The first gear of a scanner drive sits on a stepper motor's 3 mm plain shaft and turns an acetal wheel of 54 teeth, module 0.5 and 20° pressure angle, at a third of the motor's speed, with 18 mm between centres. From the motor's flange face, the mounting plate reaches 3.04 mm up, the wheel's teeth lie from 4.54 to 8.54 mm, and the shaft ends at 9.54 mm. It runs at about 370 rpm and passes 15 mN m at most, dry and in both directions, without slipping on the shaft, because steps are counted; 300 are needed each year.

A third of the speed against 54 teeth means 18 teeth, just enough for a 20° hob to cut without undercutting them. The tooth force is small: 15 mN m / 4.5 mm = 3.3 N.

I choose free-cutting brass, turned and hobbed. It runs well dry against acetal and is firm enough to grip the shaft by a press fit: the bore is 2.98 mm on a 3 mm shaft. With a root diameter of 7.75 mm, some 2.4 mm of metal stands round the bore, so there is no need for a hub or a set screw that would push the gear off centre.

The pinion is 5.5 mm long. Set flush with the shaft's end, it clears the plate by 1 mm and overlaps the 4 mm wheel by 0.5 mm below and 1 mm above, which covers errors in height. Teeth are thinned by 0.06 mm for backlash, and the bore has a lead-in at both ends.

The model, in CadQuery:

```python
"""Motor pinion. z = 0 is its lower end, 4.04 mm above the motor's flange face."""

from math import acos, cos, degrees, pi, radians, sin, tan
import cadquery as cq


def polar(centre, length, angle):
    return centre[0] + length * cos(radians(angle)), centre[1] + length * sin(radians(angle))


LEAD_IN = 0.4
MODULE = 0.5
PINION_TEETH = 18
BACKLASH = 0.06
MOTOR_PINION_L, MOTOR_PINION_BORE = 5.5, 2.98


def half_section(points):
    """The (radius, z) outline of a round piece."""
    return cq.Workplane("XZ").polyline(points).close()


def bore_section(d, z0, z1):
    """A through bore with a lead-in at each end."""
    r = d / 2
    return half_section([(0, z0), (r + LEAD_IN, z0), (r, z0 + LEAD_IN), (r, z1 - LEAD_IN), (r + LEAD_IN, z1), (0, z1)])


def gear_outline(teeth):
    """Involute teeth of 20 degrees, the first on +x."""
    pitch_r, pressure = MODULE * teeth / 2, radians(20)
    base_r, root_r, tip_r = pitch_r * cos(pressure), pitch_r - 1.25 * MODULE, pitch_r + MODULE

    def half_angle(r):
        a = acos(min(base_r / r, 1))
        return degrees((pi * MODULE / 2 - BACKLASH) / (2 * pitch_r) + tan(pressure) - pressure - tan(a) + a)

    def at(r, side, k):
        return polar((0, 0), r, 360 * k / teeth + side * half_angle(r))

    flank_r = max(base_r, root_r)
    outline = cq.Workplane("XY").moveTo(*at(root_r, -1, 0))
    for k in range(teeth):
        if base_r > root_r:
            outline = outline.lineTo(*at(base_r, -1, k))
        outline = (
            outline.threePointArc(at(pitch_r, -1, k), at(tip_r, -1, k))
            .lineTo(*at(tip_r, 1, k))
            .threePointArc(at(pitch_r, 1, k), at(flank_r, 1, k))
        )
        if base_r > root_r:
            outline = outline.lineTo(*at(root_r, 1, k))
        outline = outline.lineTo(*at(root_r, -1, k + 1))
    return outline.close()


bore = bore_section(MOTOR_PINION_BORE, 0, MOTOR_PINION_L).revolve(360, (0, 0, 0), (0, 1, 0))
pinion = gear_outline(PINION_TEETH).extrude(MOTOR_PINION_L).cut(bore)

result = pinion
```
